A thin copper edge has to be joined to a glass envelope so that the joint holds a high vacuum for ten years. This ring makes the transition.

Take z = 0 where the copper enters the ring, positive towards the envelope.

- Copper edge: 39 mm outside diameter, straight to its tip at z = 3; 0.10 mm thick at z = 0 and 0.05 mm at the tip. Both its faces must be sealed.
- Envelope collar: borosilicate glass 3.3, 37 mm bore and 42 mm outside, with its end face at z = 3.5.
- Below z = 0 the copper narrows away from the ring.
- Vacuum lies outside the copper, room air inside it. The atmosphere pushes the copper towards negative z, out of the ring, with 120 N.
- Baked once at 450 °C, then up to 120 °C in service.
- 6,000 a year, shaped by hand without moulds.

The ring is fused to borosilicate, so it is the same glass, and no difference in expansion arises at that joint. The copper is thin enough to yield and follow it.

A finished ring couldn't be slipped over both faces and still wet them. I cut a short ring from tube and fold it over the oxidised edge in the flame. It covers the full 3 mm on each side and closes 0.5 mm beyond the tip. The two faces offer about 2 × π × 39 × 3 = 735 mm², so 120 N makes a mean shear of only 0.16 MPa.

Halfway along the copper there is 1.5 mm of glass outside it and about 1.35 mm inside, so the edge lies near the middle. The bore opens from about 36 mm behind the rounded mouth to the collar's 37 mm, and the outside stays at 42 mm, which gives a plain butt joint to the envelope. The mouth's corners are rounded, 1.2 mm outside and 1 mm inside, as glass flows in the flame.

The part in OpenSCAD (millimetres):

```openscad
// Seal bead.

$fn = 192;

FLANGE_D = 33;
// the skirt flares to the glass, and runs straight within it
CONE_H = 10;
SEAL_D = 39;
SEAL_H = 3;
SKIRT_H = CONE_H + SEAL_H;
EDGE_T = 0.05;
EDGE_TAPER = 1;
BEAD_D = 42;
BEAD_H = 3.5;
BEAD_NOSE_R = 1.2;
BEAD_BORE = 35.5;
BEAD_R = 1;
GLASS_T = 2.5;
COLLAR_BORE = BEAD_D - 2 * GLASS_T;

eps = 0.01;

function skirt_r(z) = (FLANGE_D + (SEAL_D - FLANGE_D) * min(z / CONE_H, 1)) / 2;

function edge_bore_r(z) = skirt_r(z) - EDGE_T - (SKIRT_H - z) * tan(EDGE_TAPER);

function arc(centre, r, from, to, steps = 24) =
    [for (i = [0 : steps])
        let (a = from + (to - from) * i / steps)
        centre + r * [cos(a), sin(a)]];

module bead_profile() {
    // slope of the bore wall, from the horizontal
    bore_a = atan2(BEAD_H, (COLLAR_BORE - BEAD_BORE) / 2);

    polygon(concat(
        [[COLLAR_BORE / 2, BEAD_H]],
        arc([BEAD_BORE / 2 + BEAD_R / tan(bore_a / 2), BEAD_R], BEAD_R, bore_a + 90, 270),
        arc([BEAD_D / 2 - BEAD_NOSE_R, BEAD_NOSE_R], BEAD_NOSE_R, 270, 360),
        [[BEAD_D / 2, BEAD_H]]
    ));
}

module bead() {
    rotate_extrude()
        difference() {
            bead_profile();
            // the glass wets both faces of the copper
            polygon([
                [SEAL_D / 2, -eps],
                [SEAL_D / 2, SEAL_H],
                [edge_bore_r(SKIRT_H), SEAL_H],
                [edge_bore_r(CONE_H), 0],
                [edge_bore_r(CONE_H), -eps]
            ]);
        }
}

bead();
```
